Wire wound round a steel motor tooth must not touch the steel where it turns over the upper end. This cap guides it there, and also carries a circuit board above the winding. x counts from the motor's axis along the tooth, z from the top of the steel.
- Tooth: 2.7 mm wide, from x = 18.8 to 23.15. Its top sheet has a slot 2.2 × 1.0 mm, 0.35 deep, centred at x = 21.75.
- A 0.125 mm film on each side stands 0.7 mm above the steel against the tip's back face, and folds over the cap's long edges.
- Wire: 0.565 mm. The first layer's top is at z = 1.1, the finished head's at 3.3. The head must stay off the yoke, beyond x = 23.15.
- Board: underside at z = 3.5, from radius 18.45 to 23.75.
- A mandrel fills the bore to radius 18.3.
- Peaks of 150 °C. 90,000 a year.

PPS-GF40 stays stiff at 150 °C and fills thin walls, and 90,000 a year suit an injection mould.

A key 0.03 mm larger than the slot presses into the top sheet and holds the cap until the coil traps it. The saddle covers the tooth's full 2.7 mm. Its sides are 0.375 mm high with 0.2 mm radii, and a land in the middle rises to 0.5, so the folded film ends up level with it.

At the bore a flange 4.2 mm wide rises to 1.4 mm, 0.3 above the first layer, and stops the wire from sliding inwards. Rebates 0.125 mm deep and 0.8 high take the standing film. The flange's inner face follows the mandrel.

At the yoke stands a post, 0.65 × 0.9 mm. It keeps the coil's head in place and, at 3.5 mm high, is also the board's support.

The part in build123d (millimetres):

```python
"""Board cap. The cap of the upper end: the board lies on its post."""

from build123d import *

SHEET = 0.35
STATOR_BORE = 36.6
TOOTH_W = 2.7
TIP_X = 18.8
YOKE_X = 23.15
KEY_X, KEY_L, KEY_W, KEY_GRIP = 21.75, 2.2, 1.0, 0.03  # slot in both end sheets, for the key of a cap
FILM = 0.125
REBATE_H = 0.8
CAP_H, CAP_R, LAND_W = 0.5, 0.2, 1.8  # the saddle; the liner's cuffs fold over its corners, flush with the land between them
FLANGE_W, FLANGE_H = 4.2, 1.4
POST_T = 0.65
POST_W = 0.9
POT_HIGH = 3.5


def cap_flange(face):
    """The flange of a cap in plan, from the bore to x = face."""
    with BuildSketch() as plan:
        with Locations((face, 0)):
            Rectangle(TOOTH_W, FLANGE_W, align=(Align.MAX, Align.CENTER))
        Circle(STATOR_BORE / 2, mode=Mode.SUBTRACT)
    return plan.sketch


def cap_post():
    with BuildSketch() as plan:
        with Locations((YOKE_X - FILM, 0)):
            Rectangle(POST_T, POST_W, align=(Align.MIN, Align.CENTER))
    return plan.sketch


def cap_rebates():
    """The room on both sides of a cap's saddle, in which the liners' legs lap its flange."""
    with BuildPart() as rebates:
        with Locations([(TIP_X, side * (TOOTH_W + FLANGE_W) / 2, 0) for side in (1, -1)]):
            Box(TOOTH_W, FLANGE_W, REBATE_H, align=(Align.MIN, Align.CENTER, Align.MIN))
    return rebates.part


post = POT_HIGH

with BuildPart() as cap:
    with BuildSketch(Plane.YZ.offset(TIP_X)) as saddle:
        Rectangle(TOOTH_W, CAP_H - FILM, align=(Align.CENTER, Align.MIN))
        fillet(saddle.vertices().group_by(Axis.Y)[-1], CAP_R)
        Rectangle(LAND_W, CAP_H, align=(Align.CENTER, Align.MIN))
    extrude(amount=YOKE_X - TIP_X)
    extrude(cap_flange(TIP_X + FILM), FLANGE_H, dir=(0, 0, 1))
    extrude(cap_post(), post, dir=(0, 0, 1))
    add(cap_rebates(), mode=Mode.SUBTRACT)
    with BuildSketch():
        with Locations((KEY_X, 0)):
            SlotOverall(KEY_L + KEY_GRIP, KEY_W + KEY_GRIP)
    extrude(amount=-SHEET)

result = cap.part
```
